At a robot's elbow the air hose and the gripper's cable change from the arm's harness to a replaceable line, and this part holds the two bulkhead fittings where they meet: one with an M14 thread, one with an M12 thread, both with 17 mm hexagons. It mounts on a flat upright face with three M6 threads in a vertical row, 85 mm apart; the face ends 9 mm behind that row, and further back the motors stay 9 mm inside its plane, but their plugs stand out of it from 80 mm behind the row, within 90 mm of its middle. Lower down, the elbow motor stands through that plane, from 90 mm behind the row and 146 mm below its middle. The lines come from behind and leave forward, and should cross about 70 mm behind the row and 30 mm out from the face, with tugs of up to 100 N as the forearm rolls, in a dusty hall, on 1,500 robots a year.

Both fittings need a wall square to the lines, while the screws need one flat on the housing. One 4 mm S235 sheet gives both: laser-cut, with a single tab bent up on the brake, then tumbled and painted.

The tab's front face stands 71 mm behind the screw row. Its holes, 14.5 and 12.5 mm, are 32 mm out from the mounting face and 26 mm apart. That leaves about 6 mm between the hexagons' corners.

The tab is 56 mm wide. A 100 N tug 28 mm above the sheet gives 2,800 N·mm / 149 mm³ = 19 MPa at the bend, so it needs no rib.

The sheet is cut back beside the tab, so the bend runs free at both ends. The inside bend radius equals the sheet's thickness.

The model, in build123d:

```python
"""Cable bracket.

The mounting face is z = 0, and z runs out from it. x runs forward, with the screw row at x = 9; y runs down from the middle screw.
"""

import math
from collections import namedtuple
from build123d import *

Bolts = namedtuple("Bolts", "m length grip spots washer", defaults=(0,))  # grip: what the screws clamp, without their captive washer
Seat = namedtuple("Seat", "name plane d height cored inner lead", defaults=(0, 0, 0))  # a round floor; with a lead-in, an H7 bore
Pad = namedtuple("Pad", "name plane w h height corner", defaults=(11,))  # an oblong floor
Boss = namedtuple("Boss", "name plane size corner height margin")  # a square or round spigot, cleared so far all round
Holes = namedtuple("Holes", "name plane spots d depth through pitch reamed", defaults=(True, 0, False))
CLEARANCE = {3: 3.4, 4: 4.5, 5: 5.5, 6: 6.6, 8: 9, 10: 11, 12: 13.5, 16: 17.5, 20: 22}
CENTRE = ((0, 0),)


def face_x(x, way=1, y=0, z=0):
    return Plane((x, y, z), x_dir=(0, 1, 0), z_dir=(way, 0, 0))


def face_y(y, way=1, x=0, z=0):
    return Plane((x, y, z), x_dir=(1, 0, 0), z_dir=(0, way, 0))


def face_z(z, way=1, x=0, y=0):
    return Plane((x, y, z), x_dir=(1, 0, 0), z_dir=(0, 0, way))


def oblong(u0, u1, v0, v1, r=0):
    return (u0, v0, r), (u1, v0, r), (u1, v1, r), (u0, v1, r)


def cleared(name, plane, bolts):
    return Holes(name, plane, bolts.spots, CLEARANCE[bolts.m], bolts.grip)


REAMING, LEAD_IN = 0.2, 0.8
AIR_HOLE = 14.5
COUPLER_HOLE = 12.5
BRACKET_SHEET = 4
BRACKET_BOLTS = Bolts(6, 12, BRACKET_SHEET, ((9, -85), (9, 0), (9, 85)))
TAB_U, TAB_HALF, TAB_HEIGHT, OUTLET_HEIGHT = -62, 28, 48, 32  # the bracket's bent tab
OUTLETS = ((AIR_HOLE, -13), (COUPLER_HOLE, 13))  # for the gripper's air and cable: hole, v
BRACKET_OUTLINE = ((17, -104, 4), (17, 100, 4), (0, 115), (0, 170, 6), (-72, 170, 6), (-72, 95), (-52, 80), (-52, TAB_HALF), (TAB_U + BRACKET_SHEET, TAB_HALF),
                   (TAB_U + BRACKET_SHEET, -TAB_HALF), (-52, -TAB_HALF), (-52, -104, 6))


def outline(points):
    """The face within corners (u, v) or (u, v, radius)."""
    spots, runs = [Vector(p[0], p[1]) for p in points], []
    for k, (p, here) in enumerate(zip(points, spots)):
        if len(p) < 3 or not p[2]:
            runs.append([here])
            continue
        back, on = (spots[k - 1] - here).normalized(), (spots[(k + 1) % len(spots)] - here).normalized()
        half = math.acos(back.dot(on)) / 2
        leg = p[2] / math.tan(half)
        runs.append([here + back * leg, here + (back + on).normalized() * (p[2] / math.sin(half) - p[2]), here + on * leg])
    edges = []
    for run, after in zip(runs, runs[1:] + runs[:1]):
        if len(run) == 3:
            edges.append(Edge.make_three_point_arc(*run))
        edges.append(Edge.make_line(run[-1], after[0]))
    face = Face(Wire(edges))
    return face if face.normal_at().Z > 0 else outline(points[::-1])


def raised(points, plane, height, draft=0, mode=Mode.ADD):
    extrude(plane * outline(points), amount=height, taper=draft, mode=mode)


def drilled_depth(holes):
    return holes.depth + (0 if holes.through else math.ceil(2 * holes.pitch) + 2 * holes.reamed)


def cutters(cut):
    """What one machined feature takes away."""
    if isinstance(cut, Pad):
        return [cut.plane * Solid.extrude(outline(oblong(-cut.w / 2, cut.w / 2, -cut.h / 2, cut.h / 2, cut.corner)), (0, 0, cut.height))]
    if isinstance(cut, Boss):
        island = Face(Wire.make_circle(cut.corner)) if cut.size == 2 * cut.corner else outline(centred(cut.size, cut.size, cut.corner))
        spigot, around = (Solid.extrude(face, (0, 0, cut.height)) for face in (island, outline(centred(*[cut.size + 2 * cut.margin] * 2))))
        return [cut.plane * (around - spigot.chamfer(LEAD_IN, None, spigot.edges().group_by(Axis.Z)[-1]))]
    r = cut.d / 2
    if isinstance(cut, Holes):
        side = [(r, -cut.depth), (r, 0)]
        if drilled_depth(cut) > cut.depth:
            drill = r - (cut.pitch + REAMING * cut.reamed) / 2
            side = [(drill, -drilled_depth(cut)), (drill, -cut.depth), *side]
    elif isinstance(cut, Seat) and cut.lead:
        side = [(r, 0), (r, cut.height - cut.lead), (r + cut.lead, cut.height)]
    else:
        side = [(r, 0), (r, cut.height)]
    tool = Solid.revolve(Plane.XZ * outline([(0, side[0][1]), *side, (0, side[-1][1])]), 360, Axis.Z)
    return [cut.plane.location * Pos(u, v) * tool for u, v in getattr(cut, "spots", CENTRE)]


def machined(cuts):
    for cut in cuts:
        add(cutters(cut), mode=Mode.SUBTRACT)


def centred(length, width, r=0):
    return oblong(-length / 2, length / 2, -width / 2, width / 2, r)


t = BRACKET_SHEET
with BuildPart() as part:
    raised(BRACKET_OUTLINE, Plane.XY, t)
    raised([(TAB_U + 8, 0), (TAB_U - t, 0, 2 * t), (TAB_U - t, TAB_HEIGHT), (TAB_U, TAB_HEIGHT), (TAB_U, t, t), (TAB_U + 8, t)], face_y(TAB_HALF, -1), 2 * TAB_HALF)
    machined([cleared("screws", face_z(t), BRACKET_BOLTS), *[Holes("outlet", face_x(TAB_U, 1, v, OUTLET_HEIGHT), CENTRE, d, t) for d, v in OUTLETS]])

result = part.part
```
